- Job: the inner dam of a round slurry basin. It keeps liquid from the spindle bearings in the middle.
- Datum: top of the basin's floor, z 0, and the spindle's axis.
- Inside it, screw heads on the floor reach out to radius 296.5.
- Above it, the underside of a turning platen at z 58.2.
- Outside it, a skirt turns with the platen: inner diameter 700.2, lower edge at z 29.2.
- A sloping drain floor meets it at heights up to z 19. An overflow limits the liquid to about z 29.
- Liquid: silica slurry, pH 10 to 11, and rinse water. No load beyond its own weight.
- 40 a year.

This dam has to stand higher than the liquid and reach up inside the turning skirt. I make it 660 mm outside and 51.2 mm high. Its edge is then 22 mm above the overflow level and overlaps the skirt by the same 22 mm, so thrown slurry has to turn upward and back before it can get in. The platen still clears it by 7 mm.

The diameter lies between two neighbours. Inside there are 31 mm to the screw heads, which stay dry; outside there are 20 mm to the skirt, enough for a ring that is not perfectly round.

The material is 2.66 mm sheet of stainless 304, which bears the slurry and gives a sound weld to the floor. A strip is laser-cut, rolled and closed with one seam weld. It has no holes, so nothing can leak except the welds.

The model, in CadQuery:

```python
"""Basin collar."""

import cadquery as cq

DECK = 1020
BASIN_T = 2.66
HOOP_D = 38.1
BASIN_FLOOR = DECK + HOOP_D
COLLAR_R = 330
COLLAR_TOP = 1112

d = 2 * COLLAR_R
bore = 2 * (COLLAR_R - BASIN_T)
length = COLLAR_TOP - BASIN_FLOOR - BASIN_T

result = cq.Workplane("XY").circle(d / 2).circle(bore / 2).extrude(length)
```
